- Leads vapour from the space above the liquid up into the outlet valve of a small bubbler vessel for organometallic liquids.
- Datum: the floor of a socket in the valve's underside, opening downwards. The socket is 6.4 mm in bore and 6 mm deep, in a 316L boss 7.5 mm across at its tip. A 3.8 mm drilling, tilted 11 degrees, leads on from the floor.
- Still liquid stands about 47 mm below the datum with the normal 20 mL charge, and about 41.5 mm below it with 25 mL, the most allowed. The mouth must stay at least 10 mm above it.
- Flow area: that of a 3 mm hole or more.
- Vacuum to 2 bar gauge, equal inside and outside the tube. Bake-out at 120 °C.
- The vessel is rinsed and baked dry between charges, so old liquid must not collect.
- The vessel's gas ports already use 6.35 x 1.24 mm tube.
- 200 a year.

The socket and the flow area both suit the tube already used at the gas ports, so this is a plain length of 6.35 x 1.24 mm seamless 316L, cut and faced square. It slides into the 6.4 mm socket with 0.025 mm to spare all round. The same low-carbon grade as the boss welds to it without losing corrosion resistance.

The bore is 3.87 mm, or 11.8 mm² against the 7.1 mm² of a 3 mm hole. The tilted drilling opens 3.8/cos 11° = 3.87 mm long in the socket's floor, so the tube's end hardly covers it.

The length is 27.2 mm: 6 mm in the socket and 21.2 mm below the boss. The mouth then stands about 20 mm above a normal charge, and a 25 mL charge still leaves 14 mm.

A weld round the boss's tip holds the tube and closes the socket's gap from below. The thin gap above the weld stays open to the vapour, so it relies on the bake to dry.

The part in OpenSCAD (millimetres):

```openscad
// Outlet tube. Its open mouth is at z = 0; its top end, at z = length, meets the socket's floor.

$fn = 96;

FLANGE_T = 12.7;
RECESS_DEPTH = 1.2;
FLANGE_GAP = 0.1;  // between the faces, with the bolts tight
CUP_H = 52;
VALVE_RISE = 11.6;  // the stem above the lid
BOSS_PROUD = 2;  // the lower boss's tip under the lid's recess
LOWER_BOSS_END = VALVE_RISE + FLANGE_T - RECESS_DEPTH + BOSS_PROUD;
SOCKET_DEPTH = 6;
TUBE_D = 6.35;  // 1/4 x 0.049 in tube
TUBE_WALL = 1.24;
OUTLET_DROP = 22;  // below the lid's face
FLANGE_Z = CUP_H + FLANGE_T;
LID_Z = FLANGE_Z + FLANGE_GAP;
LID_TOP = LID_Z + FLANGE_T;
VALVE_Z = LID_TOP + VALVE_RISE;
LOWER_SOCKET = LOWER_BOSS_END - SOCKET_DEPTH;
OUTLET_TUBE_LEN = VALVE_Z - LOWER_SOCKET - LID_Z + OUTLET_DROP;
outside = TUBE_D;
bore = TUBE_D - 2 * TUBE_WALL;
length = OUTLET_TUBE_LEN;

linear_extrude(height = length)
    difference() {
        circle(d = outside);
        circle(d = bore);
    }
```
